Between the left wheels of a robotic mower, this part keeps feet and hands from blades that sweep a 100 mm radius, 20 to 65 mm over the lawn, and it carries half the 15 kg machine when someone lifts it. From the lawn under the disc's centre, with x outward and y rearward, it hangs from a flat underside at 101.5 mm height, which ends at x = 211 and in front at y = −52, by screws of 4.2 mm at (182, −40), (169, 9) and (183, 59); wheels of 85 mm radius turn at y = ±176, the front one reaching x = 210 and the rear one 215. A separate cup-shaped hand grip enters from outside with a plug 131 × 39 mm and 36 mm deep, centred at y = −12 and 81 mm height, under a bonded flange of 139 × 47 mm; steps of 40 mm must pass below, nothing may stand beyond x = 220, it sees sun and water, and 60,000 are made a year.

The guard needs a wall outside and a firm hold inboard, so I join a plate and a tray in one ASA moulding. The plate is 189 mm long, reaches down to 46 mm over the lawn, and is 2.5 to 3.2 mm thick, or up to 3.8 mm where it closes the tray. Its front end laps outside the front wheel. At the rear it stops short of the tyre, which stands too far out to be lapped.

The plate does not keep hands out: a flat hand passes under its edge, 46 mm up, and meets the blades 114 mm in. A small child's foot may do so too. The 40 mm steps forbid an edge low enough to stop a hand. Within them I can only warn: a label of 18 × 45 mm against reaching under goes on the plate behind each grip. The lead engineer must decide, before the mould is ordered, whether to accept this miss with its warning or to give up the 40 mm steps for a lower edge. The plate must also pass a trial with a child's foot probe before it is made.

The tray behind it is open at the top, where the mower's underside closes all but its front corner, and leaves room for the grip's cup. Ahead of y = −52 a triangle of about 28 × 28 mm lies open to the rain, which could stand up to 42 mm deep on a closed floor. So two 5 mm holes drain the floor, at (205, −66) and (190, 15). Three 12.6 mm bosses stand in it. The screws enter from below in deep wells and clamp 2.5 mm of plastic. A lift of 74 N presses the tray up against the mower's underside, so the screws carry little of it.

Eight small gussets hold the plate's lower edge against kicks. A side slide in the mould forms the outer face and the grip's opening. The strip above that opening is only 8 mm high, so the bonded grip must share the lifting load; that needs a test.

The model, in FreeCAD:

```python
"""Left guard."""

import math
import FreeCAD as App
import Part
from FreeCAD import Vector

WALL = 2.5
DRAFT = 1
CLEAR = {2.9: 3.3, 3.5: 4, 4.2: 4.8}
GUARD_SCREWS = [(182, -40), (169, 9), (183, 59)]
GUARD_DRAINS = [(205, -66), (190, 15)]  # for the rain that falls into the tray's open front corner
GUARD_X, GUARD_FLOOR, SHIELD_Z = 214, 57, 101.5
GUARD_PLATE = [(-99, 46, 5), (90, 46, 5), (78, 114, 5), (50, 114, 2), (44, 109, 2), (-44, 109, 2), (-51, 121, 3), (-93, 121, 5)]  # y, z
GUARD_TRAY = [(174, -42, 6), (213.6, -85, 0), (213.6, 65, 0), (174, 66, 6)]
GRIP = [(-81, 58, 6), (58, 58, 6), (56, 105, 6), (-76, 105, 6)]  # y, z


def tan(degrees):
    return math.tan(math.radians(degrees))


def oblong(w, l, r=0, at=(0, 0)):
    return [(at[0] + i * w / 2, at[1] + j * l / 2, r) for i, j in ((1, -1), (1, 1), (-1, 1), (-1, -1))]


def corners(outline):
    """Each corner with the directions into it and out of it."""
    spots = [Vector(p[0], p[1], 0) for p in outline]
    for k, p in enumerate(outline):
        into = (spots[k] - spots[k - 1]).normalize()
        out = (spots[(k + 1) % len(spots)] - spots[k]).normalize()
        yield spots[k], p[2] if len(p) > 2 else 0, into, out


def inset(outline, by):
    """The outline moved inward, with its radii."""
    moved = []
    for p, r, a, b in corners(outline):
        q = p + Vector(-a.y - b.y, a.x + b.x, 0) * (by / (1 + a.dot(b)))
        moved.append((q.x, q.y, r and max(r - by * math.copysign(1, a.cross(b).z), 0.5)))
    return moved


def loop(outline, height=0):
    """The outline as a wire, at a height."""
    lift = Vector(0, 0, height)
    ends, arcs, edges = [], [], []
    for p, r, a, b in corners(outline):
        half = math.acos(max(-1, min(1, a.dot(b)))) / 2
        start = p - a * (r * math.tan(half)) + lift
        end = p + b * (r * math.tan(half)) + lift
        ends.append((start, end))
        if not r:
            arcs.append([])
        else:
            middle = p + (b - a).normalize() * (r / math.cos(half) - r) + lift
            arcs.append([Part.Arc(start, middle, end).toShape()])
    for k, arc in enumerate(arcs):
        edges += [*arc, Part.LineSegment(ends[k][1], ends[(k + 1) % len(ends)][0]).toShape()]
    return Part.Wire(edges)


def slab(outline, *levels):
    """A solid through the outline at each level (inset, height)."""
    return Part.makeLoft([loop(inset(outline, by), height) for by, height in levels], True, True)


def prism(outline, z0, z1, draft=0, by=0):
    """The outline, inset at z0, extruded to z1; draft narrows it on the way."""
    if not draft:
        return Part.Face(loop(inset(outline, by), z0)).extrude(Vector(0, 0, z1 - z0))
    return slab(outline, (by, z0), (by + abs(z1 - z0) * tan(draft), z1))


def across(outline, x0, x1, draft=0, by=0):
    """An outline in y and z, extruded along x."""
    return prism(outline, x0, x1, draft, by).rotated(Vector(0, 0, 0), Vector(1, 1, 1), 120)


def along(outline, y0, y1, draft=0, by=0):
    """An outline in x and z, extruded along y."""
    return prism(outline, -y0, -y1, draft, by).rotated(Vector(0, 0, 0), Vector(1, 0, 0), 90)


def pin(d, z0, z1, at=(0, 0), draft=0):
    """A round boss or hole, d across at z0; draft narrows it toward z1."""
    length = abs(z1 - z0)
    (low, r_low), (high, r_high) = sorted([(z0, d / 2), (z1, d / 2 - length * tan(draft))])
    base = Vector(at[0], at[1], low)
    return Part.makeCone(r_low, r_high, length, base) if draft else Part.makeCylinder(d / 2, length, base)


def rib(a, b, z0, z1, thick=1.6, draft=0.6):
    """A rib from a to b that stands on z0; thick is taken at its tip."""
    way = Vector(b[0] - a[0], b[1] - a[1], 0)
    grow = abs(z1 - z0) * tan(draft)
    body = slab(oblong(way.Length, thick), (-grow, z0), (0, z1))
    body = body.rotated(Vector(0, 0, 0), Vector(0, 0, 1), math.degrees(math.atan2(way.y, way.x)))
    return body.translated(Vector((a[0] + b[0]) / 2, (a[1] + b[1]) / 2, 0))


def well(d, floor, mouth, at, wall):
    """A pocket for a screw head or a boss, grown by a wall."""
    return pin(d + 2 * wall, floor + math.copysign(wall, floor - mouth), mouth, at, -0.7)


def guard_tray(wall):
    """The tray behind a guard's plate; its back wall leans toward the disc."""
    top = [(160, -36, 6), (174, -50, 6), *[(x, y + math.copysign(1, y), r) for x, y, r in GUARD_TRAY[1:3]], (160, 67, 6)]
    low = [(174, -36, 6), (179, -48, 6), *GUARD_TRAY[1:]]
    rows = [(low, GUARD_FLOOR + wall), (top, SHIELD_Z)] if wall else [(low, GUARD_FLOOR), (inset(top, 0.04), SHIELD_Z - 1.8), (top, SHIELD_Z)]
    tray = Part.makeLoft([loop(inset(outline, wall), z) for outline, z in rows], True, True)
    return tray.fuse(prism(top, SHIELD_Z, 130, by=wall)) if wall else tray


def guard_window():
    return across(GRIP, GUARD_X + 40, GUARD_X - 6, DRAFT, 3.1)


def beyond_guard(by):
    """All that lies outboard of the plate's inner face, less a skin."""
    return along([(GUARD_X - 2.2 + by, 20), (GUARD_X + 40, 20), (GUARD_X + 40, 150), (GUARD_X - 2.6 + by, 150), (GUARD_X - 3.2 + by, SHIELD_Z)], -130, 130)


guard = across(GUARD_PLATE, GUARD_X - 4, GUARD_X).common(beyond_guard(0))
guard = guard.fuse(guard_tray(0)).removeSplitter()

hollow = along([(100, 40), (GUARD_X - 4.1, 40), (GUARD_X - 3.2, SHIELD_Z), (100, SHIELD_Z + 20)], -120, 120)
guard = guard.cut(guard_tray(WALL).common(hollow)).removeSplitter()

bosses = [pin(12.6, SHIELD_Z, GUARD_FLOOR + 1, at, -0.7).common(guard_tray(WALL / 2)) for at in GUARD_SCREWS]
guard = guard.multiFuse(bosses).removeSplitter()

ribs = []
for y in range(-58, 62, 17):
    gusset = along([(GUARD_X - 2, 47.5), (GUARD_X - 2, GUARD_FLOOR + 1), (196, GUARD_FLOOR + 1)], y - 2, y + 2)
    ribs.append(gusset.common(rib((190, y), (GUARD_X, y), GUARD_FLOOR + 2, 46, 1.2, DRAFT)))
guard = guard.multiFuse(ribs).removeSplitter()

holes = [hole for at in GUARD_SCREWS for hole in (well(8.8, SHIELD_Z - WALL, 50, at, 0), pin(CLEAR[4.2], 90, 110, at))]
guard = guard.cut(holes + [guard_window()]).removeSplitter()

drains = [pin(5, GUARD_FLOOR - 1, GUARD_FLOOR + WALL + 1, at) for at in GUARD_DRAINS]
guard = guard.cut(drains).removeSplitter()

result = guard
Part.show(result)
```
